This piece goes round a car's crossbar from below and pulls a luggage basket down on it. Count heights from the centres of the basket's ribs.

Two M8 x 1.25 nuts, 8 mm high, turn on it by hand and pull up to 1,000 N each. They sit on a strap whose top is at z = 2 and sinks about 2.7 mm when tight. The strap has 9 mm holes at x = ±63.5, and a plastic saddle below has open slots of the same width in line with them.

Bars vary. The underside of the smallest, 25 mm wide, lies at z = -40; that of the largest, 90 mm wide, at z = -64. Some are oval and touch only at mid-span. The nuts must start by hand on the largest bar and still tighten on the smallest. Four a basket, 80,000 a year, out in road salt.

An oval bar is the hard case, as it loads the cross piece at a single point between legs 127 mm apart. With the legs held upright by the strap's holes I estimate 880 MPa at 1,000 N a leg, to be tested. That rules out plain rod, so it is 23MnB4, hardened to class 10.9, which yields at about 940 MPa. The margin on oval bars is thin.

Leg length follows from the largest bar. From the cross piece's centre to the tips is 77 mm, so the tips reach z = 9: 7 mm to start a nut on, and right through it once the strap has sunk. On the smallest bar the nuts run further down, and 52 mm of thread leaves plenty.

The thread stops 15 mm short of the bends, which have a 10 mm centre-line radius. A 1 mm chamfer helps the nuts start. The thread is rolled first, the rod bent soft, then hardened, zinc plated and baked.

The part in FreeCAD (millimetres):

```python
"""U-bolt. Here z = 0 is the centre line of the cross piece, not the ribs' centres."""

import math

import FreeCAD as App
import Part
from FreeCAD import Vector

BOLT_D = 8
BOLT_SPAN, BOLT_R = 127, 10
BOLT_H = 77
BOLT_CHAMFER = 1

x_leg = BOLT_SPAN / 2
x_arc = x_leg - BOLT_R
x_mid = x_arc + BOLT_R * math.sqrt(0.5)
z_mid = BOLT_R - BOLT_R * math.sqrt(0.5)

path = Part.Wire([
    Part.LineSegment(Vector(-x_leg, 0, BOLT_H), Vector(-x_leg, 0, BOLT_R)).toShape(),
    Part.Arc(Vector(-x_leg, 0, BOLT_R), Vector(-x_mid, 0, z_mid), Vector(-x_arc, 0, 0)).toShape(),
    Part.LineSegment(Vector(-x_arc, 0, 0), Vector(x_arc, 0, 0)).toShape(),
    Part.Arc(Vector(x_arc, 0, 0), Vector(x_mid, 0, z_mid), Vector(x_leg, 0, BOLT_R)).toShape(),
    Part.LineSegment(Vector(x_leg, 0, BOLT_R), Vector(x_leg, 0, BOLT_H)).toShape(),
])

profile = Part.Wire([
    Part.Circle(Vector(-x_leg, 0, BOLT_H), Vector(0, 0, -1), BOLT_D / 2).toShape()
])
bolt = path.makePipeShell([profile], True, False)

end_edges = [e for e in bolt.Edges if e.CenterOfMass.z > BOLT_H - 0.01]
result = bolt.makeChamfer(BOLT_CHAMFER, end_edges)
Part.show(result)
```
